- Holds the rear eye of a robot's counterbalance cylinder on the column.
- Datum: the column's machined side face, x outward.
- Column: cast aluminium A356, with two bores of Ø50 on one line, from x = −60 to 0 and from x = −224 to −176. The pin must not turn or creep in them.
- Roller bearing: bore Ø50, 40 wide, from x = 36 to 76; it slides on by hand. A loose spacer fills x = 0 to 36.
- An end cap on an M12 screw closes each end, at x = −224 and 76.
- Pull across the pin at the bearing: 40 kN in normal work, 55 kN at most.
- The pin is driven in from the column's far end, toward the bearing.
- 900 a year.

The bearing hangs outside the column, so bending decides. Its middle is 56 mm from the face, and the bending still grows inside the outer bore until the bore has taken up the pull. If the bore bears evenly, that is 40 mm in: 55 kN × (56 + 40 / 2) mm = 4,180 N m, and on 50 mm of diameter that makes 341 MPa. 42CrMo4, quenched and tempered to a yield point of 650 MPa, carries this with room for repeated pulls; S235 would yield.

The pin is 300 mm long and has two ground diameters. The part in the column is 50.03 mm and presses into both bores. The part under the bearing is 49.98 mm, so the bearing slides on.

The long grip in the column spreads the load: the outer bore sees about 1.5 times the pull, or 83,000 / (50 × 60) = 28 MPa.

It is turned from bar, with 1 mm chamfers to lead it in. Each end has an M12 thread 24 mm deep. The outer one stops well short of the column, inside which the bending is greatest.

CAD program (build123d, mm):

```python
"""Pivot pin, along z. Its bearing end lies at z = 0, which is x = 76 from the column's face; z points outward, as x does."""

import math
from collections import namedtuple
from build123d import *

X = Vector(1, 0, 0)
Z = Vector(0, 0, 1)
ORIGIN = Vector(0, 0, 0)
CUT = Mode.SUBTRACT
TIGHT = 0.03
LEAD_IN = 0.8
PITCH = {3: 0.5, 4: 0.7, 5: 0.8, 6: 1, 8: 1.25, 10: 1.5, 12: 1.75, 16: 2}
PIVOT_D = 50
BOSS_LEFT = -35
BOSS_RIGHT = 191
BALANCER_X = 247
Holes = namedtuple("Holes", "points out d depth kind pitch", defaults=(None,))  # kind: through, blind, flat, ream, dowel, bush, tap, tap through
Pocket = namedtuple("Pocket", "at out w h r rise mouth", defaults=(0,))  # mouth: how far above the floor a bore has its lead-in


def frame(at, out):
    """The plane at a point, looking along out; its y is up unless it lies level."""
    return Plane(at, x_dir=X if abs(out.Z) > 0.99 else Z.cross(out), z_dir=out)


def figure(plane, corners, grow=0):
    """A closed outline of (u, v) or (u, v, corner radius)."""
    with BuildSketch(plane) as sketch:
        turning = sum(a[0] * b[1] - a[1] * b[0] for a, b in zip(corners, [*corners[1:], corners[0]]))
        Polygon(*[c[:2] for c in (corners if turning > 0 else corners[::-1])], align=None)
        for u, v, r in (c for c in corners if len(c) > 2):
            fillet(sketch.vertices().sort_by_distance((u, v, 0))[0], r)
        if grow:
            offset(amount=grow)
    return sketch.sketch


def slab(at, out, w, h, r, amount, taper=0, mode=Mode.ADD):
    with BuildSketch(frame(Vector(at), out)) as sketch:
        if 2 * r >= max(w, h):
            Circle(r)
        elif r:
            RectangleRounded(w, h, r)
        else:
            Rectangle(w, h)
    return extrude(sketch.sketch, amount, taper=taper, mode=mode)


def turned(profile, at=ORIGIN, out=Z, mode=Mode.ADD):
    """Revolves (radius, height) or (radius, height, corner radius) about out."""
    plane = frame(Vector(at), out)
    return revolve(figure(Plane(plane.origin, x_dir=plane.x_dir, z_dir=-plane.y_dir), profile), Axis(plane.origin, out), mode=mode)


def sleeve(d, bore, z0, z1, c=0.5):
    """The profile of a ring or rod with lead-in chamfers."""
    r, b = d / 2, bore / 2
    inside = [(b + c, z1), (b, z1 - c), (b, z0 + c), (b + c, z0)] if bore else [(0, z1), (0, z0)]
    return [(r - c, z0), (r, z0 + c), (r, z1 - c), (r - c, z1), *inside]


def tap_drill(d, pitch=None):
    return round(d - (pitch or PITCH[d]) + 0.01, 1)


def hole_shape(holes):
    _, out, d, depth, kind, pitch = holes
    reamed, point_angle = kind in ("dowel", "bush"), 118 if kind == "bush" else 140
    mouth = [(d / 2 + LEAD_IN / 2, 0), (d / 2, -LEAD_IN / 2)] if reamed else [(d / 2, 0)]
    floor = [(0, -depth)]
    if reamed or kind in ("tap", "blind"):
        r, past = (tap_drill(d, pitch) / 2, 2 * (pitch or PITCH[d])) if kind == "tap" else (round(d - 0.3, 1) / 2, 1) if reamed else (d / 2, 0)
        floor = [*([(r, -depth), (r, -depth - past)] if past else []), (0, -depth - past - r / math.tan(math.radians(point_angle / 2)))]
    return turned([(0, 0), *mouth, (d / 2, -depth), *floor], ORIGIN, out, Mode.PRIVATE)


def pocket_shape(f):
    if not f.mouth:
        return slab(*f[:6], mode=Mode.PRIVATE)
    rim = [(f.r + LEAD_IN, z) for z in sorted({f.mouth, f.rise})]
    return turned([(0, 0), (f.r, 0), (f.r, f.mouth - LEAD_IN), *rim, (0, f.rise)], f.at, f.out, Mode.PRIVATE)


def machine(features):
    """Cuts a piece's faces and seats, then its holes."""
    pockets = [pocket_shape(f) for f in features.values() if isinstance(f, Pocket)]
    groups = [(f.points, hole_shape(f)) for f in features.values() if isinstance(f, Holes)]
    for tools in (pockets, [Pos(Vector(p)) * hole for points, hole in groups for p in points]):
        if tools:
            add(tools, mode=CUT)


EYE_BEARING_W = 40
PIVOT_END = BALANCER_X + EYE_BEARING_W / 2
PIVOT_PIN_L = PIVOT_END - BOSS_LEFT - 2
PIN_PLAY = 0.02
PIVOT_PIN_PROFILE = [
    (0, -PIVOT_PIN_L), *sleeve(PIVOT_D + TIGHT, 0, -PIVOT_PIN_L, BOSS_RIGHT - PIVOT_END, 1)[:3], *sleeve(PIVOT_D - PIN_PLAY, 0, BOSS_RIGHT - PIVOT_END, 0, 1)[1:5]]
PIVOT_PIN = {"left thread": Holes([Z * -PIVOT_PIN_L], -Z, 12, 24, "tap"), "right thread": Holes([ORIGIN], Z, 12, 24, "tap")}
profile = PIVOT_PIN_PROFILE
features = PIVOT_PIN

with BuildPart() as p:
    turned(profile)
    machine(features or {})

result = p.part
```
